This arm joins a tethered drone's body to a motor pod, and its cables run inside it. Measure from the aircraft's centre, outward along the arm. The body's socket is 10.4 mm wide and 20.4 high and runs from 78 to 126 mm, with an M2 screw from above at 117.5, 1.5 mm off the centreline; two of the four sockets are mirror images. The pod's seat, 10.2 mm wide and 20 high, runs from 298 to 343 mm, and a 3 mm peg enters the arm from above and below at 318.7. Two 4 mm cables with 10 x 5 mm plugs must pass through. The pod lifts with up to 38 N at 368 mm, and a hard landing pushes up with 450 N at 216 mm, through a clamp just outside the socket. It flies in rain, and we need 240 a year.

Sockets and seat ask for a section 10 mm wide and 20 high, and that is a stock tube in 6061-T6. It is sawn to 262 mm, drilled in a jig, tapped M2 for the screw and anodised. A 1.5 mm wall leaves a bore of 7 x 17 mm, which passes the plugs.

The landing decides the strength, not the lift. At the M2 hole the section modulus is 329 mm³, so 450 N x 98.5 mm gives 135 MPa even without help from the socket, against a yield of 240. In flight, 38 N bends the arm by about 0.7 mm at the rotor.

The M2 hole goes through both the upper and the lower wall. Turned over, the same arm then fits the mirrored sockets, and one part serves all four corners. The peg's hole is 3.2 mm, 0.2 over the peg, and also goes through both walls.

CAD program (CadQuery, mm):

```python
"""Arm. Its origin lies in the middle of its inner end, 78 mm out from the aircraft's centre; x runs outward along the arm, and z up."""

import math
import cadquery as cq

ROTOR_SQUARE = 520
ROTOR_R = ROTOR_SQUARE / math.sqrt(2)
MILL_FIT = 0.2
ARM_W, ARM_H, TUBE_WALL, TUBE_R = 10, 20, 1.5, 0.5
ARM_FROM, ARM_LENGTH = 78, 262
ARM_SCREW = (117.5, -1.5)
PEG_X = -49
PEG_D = 3
ARM_SCREW_AT, ARM_PEG_AT = (ARM_SCREW[0] - ARM_FROM, ARM_SCREW[1]), (ROTOR_R + PEG_X - ARM_FROM, 0)

bore = cq.Workplane("YZ").rect(ARM_W - 2 * TUBE_WALL, ARM_H - 2 * TUBE_WALL).extrude(ARM_LENGTH)

arm = (
    cq.Workplane("YZ")
    .rect(ARM_W, ARM_H)
    .extrude(ARM_LENGTH)
    .edges("|X")
    .fillet(TUBE_R)
    .cut(bore)
    .copyWorkplane(cq.Workplane("XY", origin=(0, 0, ARM_H / 2)))
    .pushPoints([ARM_SCREW_AT])
    .hole(2)  # M2 in both walls: turned over, the arm serves the other hand
    .pushPoints([ARM_PEG_AT])
    .hole(PEG_D + MILL_FIT)
)

result = arm
```
